Inside a welding robot's hollow forearm, a torch cable with 32 mm plugs, each with a key that stands out 2.4 mm, must be pushed through past four motor cables up to 5.4 mm thick. This part separates them. It is welded into a flange whose rear face, the datum, is screwed to a wall in the forearm. Behind the datum the way is at least 62 mm wide, but only 60 mm from 14 to 32 mm back, and it ends at a cover 352 mm back. The part must reach past that cover, and far enough ahead of the 3 mm flange for the motor cables to be tied to it. The forearm turns 190 degrees either way, and the motor cables wind round the outside in grease. The torch cable may press sideways with 50 N at the free end. Bought plastic bushes for a 41 mm conduit close both mouths and narrow them by 2 mm. Annual quantity: 400.

Two cable sets share one bore, so the wall between them should be thin. Stock drawn tube of mild steel, 44.45 mm outside and 41.3 mm inside, has a wall of 1.6 mm. With the bushes in, 39.3 mm stays open for the 32 mm plugs, which need 34.7 mm with their keys. Outside, the motor cables have 8.8 mm in the 62 mm bore and 7.8 mm at the narrowest place. That holds a 5.4 mm cable, but not two on top of each other.

The tube is sawn to 372 mm. It reaches 357 mm back from the datum, 5 mm past the cover, and 15 mm forward, which leaves 12 mm ahead of the flange for the ties.

Only the flange holds it. With I = 49,000 mm⁴, 50 N at the rear end bends it by 0.07 mm, so it needs no second support. It is zinc-plated after welding.

The model, in CadQuery:

```python
"""Guide tube, along x, which points forward. The datum, the flange's rear face, is at x = -431."""

import cadquery as cq

GUIDE_D = 44.45
GUIDE_BORE = 41.275
GUIDE_REAR = -788
GUIDE_FRONT = -416

result = (
    cq.Workplane("YZ")
    .workplane(offset=GUIDE_REAR)
    .circle(GUIDE_D / 2)
    .circle(GUIDE_BORE / 2)
    .extrude(GUIDE_FRONT - GUIDE_REAR)
)
```
